The base joint of a robot arm is driven by a toothed belt, HTD 5M and 9 mm wide, and this is the 48-tooth pulley on the reducer's hollow input shaft. Take the reducer's input face as zero. The shaft is 45 mm in diameter and ends at 30 mm, with a flat 22 mm from its axis that starts at 3 mm. The belt runs from 20 to 29 mm. The pulley is fitted on the bench. The reducer is then lowered onto its deck, with the pulley passing through the deck's 86 mm hole, and the belt is slipped on afterwards from the shaft's end. The motor's pulley guides the belt on the side away from the reducer. Torque peaks at 11.5 Nm, at up to 3,170 rpm, in a dry sealed housing. Yearly need: 400.

The 86 mm hole and the late belt decide the shape. Forty-eight teeth give a tip diameter of 75.25 mm. A single flange of 80 mm passes the hole with 3 mm all round. It stands on the reducer's side, so the other end is open for the belt, and the motor's pulley guides the far edge. The toothed face is 11 mm wide for the 9 mm belt.

Behind the flange is a hub of 60 mm diameter, 8 mm long, with two M4 set screws a quarter turn apart. One bears on the shaft's flat. The wall there is 7.5 mm, enough for screws 6 mm long. They can sit close to the reducer, since they are tightened on the bench.

At 11.5 Nm the belt pulls with 11.5 / 0.0382 = 300 N, which is light work for 6061-T6. The blank is turned, the grooves are milled, and anodising protects the teeth from wear.

The part in CadQuery (millimetres):

```python
"""Reducer pulley 1. Its z starts at the hub's end, 9.5 mm from the reducer's input face, and runs toward the shaft's end."""

from math import acos, atan2, cos, degrees, pi, radians, sin
import cadquery as cq

# HTD 5M belt
pitch, pitch_line = 5, 0.57
groove_r, groove_h, tip_r = 1.65, 2.15, 0.5
face, flange_t, rim = 11, 1.5, 2.5

# Pulley
teeth, bore, screw = 48, 45, 4
hub_d, hub_l = 60, 8
c = 0.3

teeth_z = hub_l + flange_t
tip_d = round(teeth * pitch / pi - 2 * pitch_line, 2)
flange_d = round(tip_d + 2 * rim)


def polar(r, angle, centre=(0, 0)):
    return centre[0] + r * cos(radians(angle)), centre[1] + r * sin(radians(angle))


def groove_centres():
    """An HTD groove on the x axis is a round bottom between two tip radii: their centres."""
    tip = tip_d / 2
    bottom, crest = tip - groove_h + groove_r, tip - tip_r + 0.02
    angle = degrees(acos((bottom ** 2 + crest ** 2 - (groove_r + tip_r) ** 2) / (2 * bottom * crest)))
    return (bottom, 0), polar(crest, angle)


def groove():
    bottom, crest = groove_centres()
    out, back = degrees(atan2(crest[1], crest[0])), degrees(atan2(-crest[1], bottom[0] - crest[0]))
    flank = [polar(tip_r, angle, crest) for angle in (out, (out + back) / 2, back)]
    other, mouth = [(x, -y) for x, y in flank], (tip_d / 2 + 1, 0)
    return (
        cq.Workplane("XY", origin=(0, 0, teeth_z))
        .moveTo(*flank[0])
        .threePointArc(flank[1], flank[2])
        .threePointArc((bottom[0] - groove_r, 0), other[2])
        .threePointArc(other[1], other[0])
        .lineTo(*mouth)
        .close()
        .extrude(face)
    )


hub = cq.Workplane("XY").circle(hub_d / 2).extrude(hub_l).faces("<Z").edges().chamfer(c)
flange = (
    cq.Workplane("XY", origin=(0, 0, hub_l))
    .circle(flange_d / 2)
    .extrude(flange_t)
    .edges("%CIRCLE")
    .chamfer(c)
)
toothed_rim = (
    cq.Workplane("XY", origin=(0, 0, teeth_z))
    .circle(tip_d / 2)
    .extrude(face)
    .faces(">Z")
    .edges()
    .chamfer(c)
)
part = (
    hub.union(flange)
    .union(toothed_rim)
    .faces(">Z")
    .workplane()
    .hole(bore)
    .edges("%CIRCLE")
    .edges(cq.selectors.RadiusNthSelector(0))
    .chamfer(c)
)

tooth_gap = groove().val()
grooves = (
    cq.Workplane("XY")
    .polarArray(0, 0, 360, teeth)
    .eachpoint(lambda loc: tooth_gap.moved(loc), True)
)
part = part.cut(grooves)

screw_origin = (0, 0, hub_l / 2)
screw_x = cq.Workplane("YZ", origin=screw_origin).circle(screw / 2).extrude(hub_d)
screw_y = cq.Workplane("XZ", origin=screw_origin).circle(screw / 2).extrude(-hub_d)

result = part.cut(screw_x).cut(screw_y)
```
